The rear hull of a small cross-country load carrier narrows toward its nose. This piece closes the lower part of the slanting corner on the right, against mud and spray.

Requirements, with heights above the ground:
- It runs from the nose plate's edge to the start of the hull's straight side, 247.4 mm along the slant.
- It stands on a removable floor pan whose top is at 192 mm, and ends at 397 mm, under the upper hull.
- Behind its top edge lies a steel frame tube from 356 to 416 mm, which it can be fixed to.
- An 8 mm drain opening is wanted 42 mm from the nose edge, at 219 mm.
- It carries no load but thrown stones and brushwood.
- 20 a year, painted with the hull.

With no load to carry, this is a plain closing sheet: 247.4 x 205 mm in 2 mm mild steel. Its top 41 mm lap the frame tube, which backs the weld and stiffens that edge.

I keep it flat and separate from the floor pan. The pan has to come off downward for service, and a slanting side folded up from it would need a third bend line at an awkward corner. A flat blank needs none.

The drain is cut with the outline, 27 mm above the lower edge. The laser cuts the blank to size, so the welder only has to set it against the tube and the nose plate.

The part in build123d (millimetres):

```python
"""Right cheek. The origin is its lower rear corner, 192 mm above the ground; x runs forward to the nose edge, y up and z out of the hull."""

import math
from build123d import *

SKIN = 2
FIT_UP = 0.15  # between a frame and the skin that is welded round it
FRAME_HALF = 298
TUB_TOP = 397
REAR_NOSE, REAR_TAIL, NOSE_HALF = 682, 2218, 97
REAR_PLAN = [(REAR_NOSE, -NOSE_HALF), (826, -FRAME_HALF), (REAR_TAIL, -FRAME_HALF)]
REAR_BELLY = 190
DRAIN_AT = (42, 219)
DRAIN_D = 8


def heading(a, b):
    return math.degrees(math.atan2(b[1] - a[1], b[0] - a[0]))


def polar(radius, angle, about=(0, 0)):
    return about[0] + radius * math.cos(math.radians(angle)), about[1] + radius * math.sin(math.radians(angle))


def turn(a, b, c):
    """Degrees by which a path turns left at b."""
    return (heading(b, c) - heading(a, b) + 180) % 360 - 180


def shifted(path, gap):
    """The path moved to its left by gap."""
    corners = [polar(gap / math.cos(math.radians(turn(a, b, c) / 2)), heading(a, b) + turn(a, b, c) / 2 + 90, b)
               for a, b, c in zip(path, path[1:], path[2:])]
    return [polar(gap, heading(*path[:2]) + 90, path[0]), *corners, polar(gap, heading(*path[-2:]) + 90, path[-1])]


def other_side(half):
    return [(x, -y) for x, y in reversed(half)]


def inset(plan, gap):
    """The left half of a body's plan, moved inward all round."""
    return shifted([other_side(plan)[-1], *plan, other_side(plan)[0]], gap)[1:-1]


REAR_SKIN = inset(REAR_PLAN, -FIT_UP)
CHEEK_LENGTH = math.dist(*REAR_SKIN[:2])
CORNER = (Align.MIN, Align.MIN)
LOWER_HEIGHT = TUB_TOP - REAR_BELLY - SKIN
length = CHEEK_LENGTH
width = LOWER_HEIGHT
t = SKIN
holes = [(CHEEK_LENGTH - DRAIN_AT[0], DRAIN_AT[1] - REAR_BELLY - SKIN, DRAIN_D)]

with BuildPart() as piece:
    with BuildSketch():
        Rectangle(length, width, align=CORNER)
        for x, y, d in holes:
            with Locations((x, y)):
                Circle(d / 2, mode=Mode.SUBTRACT)
    extrude(amount=t)

result = piece.part
```
